- Job: return spring and contact carrier for ten keys on a toy's chest.
- Datum: the chest's centre line and a level 18 mm above the middle answer key; y up.
- Keys at (0, -18), (±28.5, -10), (±23, -25), (0, -6.8), (±11.2, -18), (0, -29.2) and (0, -39.5). Each presses with a rib 1.2 mm wide.
- Below: a flat circuit board, x ±37.5, y -2 to -44.2, its lower corners cut off from (±37.5, -32) by (±18, -42) to (±5, -44.2), with a pair of gold pads under each key. The keys' undersides rest 3.5 mm above it.
- Four posts of 4.5 mm pass through at (±17, -5.5) and (±15, -37).
- Conductive pills, 2.8 mm across and 0.5 mm thick, are supplied to bridge the pads.
- Stroke about 0.8 mm at about 0.9 N; keys must not rattle.
- 60,000 a year, indoors.

One sheet with ten domes replaces ten springs and puts every contact in place at once. Silicone of 40 Shore A is pressed in a mould over the pills, which are laid in first and bond to the rubber.

The sheet is 0.8 mm thick. Each dome is 7.6 mm across at its foot, which leaves 2.7 mm between the closest neighbours, 10.3 mm apart. It stands 3.8 mm high in a room of 3.5 mm, so it pushes its key up with 0.3 mm of preload. Moulded silicone varies by about 0.1 mm in such a height, and the posts and the keys' flanges by about 0.05 mm each, 0.2 mm in all, which leaves 0.1 mm of preload at worst. A dome of 3.6 mm would have 0.1 mm of preload to start with, and could leave its key 0.1 mm loose to rattle.

The dome's sloping web is 0.52 mm thick and is meant to fold at 0.9 N; that force has to be tested on first mouldings, and also that the preload, 0.5 mm at most, doesn't fold it. As moulded, the pill hangs 1.1 mm over the pads; the preload lowers it to 0.8 mm once fitted, which is the stroke. Grooves 1.2 mm wide and 0.25 mm deep under the sheet let the air out of each dome. Holes of 4.7 mm clear the posts.

The model, in CadQuery:

```python
"""Chest mat."""

import math
import cadquery as cq

BIG, SMALL = 2.6, 2.2
SCREW_SEATS = {BIG: (2.05, 2.9, 5.4, 5.4), SMALL: (1.75, 2.5, 4.5, 4.7)}
PAD_Y = -18
POWER_Y = -39.5
ROUND_KEYS = [(0, PAD_Y), (-28.5, -10), (28.5, -10), (-23, -25), (23, -25)]
ARROW_R, ARROW_TURNS = 11.2, (0, 90, 180, 270)
KEY_TRAVEL = 0.8
MAT_T = 0.8
DOME_H = 3.8
DOME_PRELOAD = 0.3  # the fitted key presses dome and pill down by this
DOME_D = 7.6
DOME_CROWN, DOME_WEB, PILL_D, PILL_T, VENT_W, VENT_H = (2, 2.6), 0.52, 2.8, 0.5, 1.2, 0.25  # crown: radius and height
KEY_BOARD = [(-37.5, -2), (-37.5, -32), (-18, -42), (-5, -44.2), (5, -44.2), (18, -42), (37.5, -32), (37.5, -2)]
KEY_BOARD_SCREWS = [(-17, -5.5), (17, -5.5), (-15, -37), (15, -37)]


def polar(radius, angle):
    return radius * math.cos(math.radians(angle)), radius * math.sin(math.radians(angle))


def turned(profile):
    """A profile of (radius, height) points, turned about Z."""
    return cq.Workplane("XZ").polyline(profile).close().revolve(360, (0, 0, 0), (0, 1, 0))


def chest_domes():
    arrows = [(polar(ARROW_R, turn)[0], PAD_Y + polar(ARROW_R, turn)[1]) for turn in (t + 90 for t in ARROW_TURNS)]
    return ROUND_KEYS + arrows + [(0, POWER_Y)]


outline = KEY_BOARD
domes = chest_domes()
bosses = KEY_BOARD_SCREWS

# Silicone of 40 Shore A; a dome is meant to fold at 0.9 N. Its carbon pill is moulded 1.1 mm over the contact, stroke and preload together, and a groove lets its air out
foot, crown, pill = cq.Vector(DOME_D / 2, MAT_T), cq.Vector(*DOME_CROWN), (PILL_D / 2, KEY_TRAVEL + DOME_PRELOAD + PILL_T)
along = (crown - foot).normalized()
low, high = (end + cq.Vector(-along.y, along.x) * DOME_WEB for end in (foot, crown))
dome = turned([(0, 0), (foot.x, 0), (foot.x, foot.y), DOME_CROWN, (crown.x - 0.05, DOME_H), (0, DOME_H)])
hollow = turned([(0, 0), (low.x, 0), (low.x, low.y), (high.x, high.y), (pill[0], high.y), pill, (0, pill[1])])

mat = cq.Workplane("XY").polyline(outline).close().extrude(MAT_T).edges("|Z").fillet(1.5)
for x, y in domes:
    mat = mat.union(dome.translate((x, y, 0))).cut(hollow.translate((x, y, 0)))

vents = sorted({round(x, 1) for x, _ in domes})
mat = mat.cut(cq.Workplane("XY").pushPoints([(x, 0) for x in vents]).rect(VENT_W, 400).extrude(VENT_H))
mat = mat.cut(
    cq.Workplane("XY").workplane(offset=-1).pushPoints(bosses).circle((SCREW_SEATS[SMALL][2] + 0.2) / 2).extrude(3)
)

result = mat
```
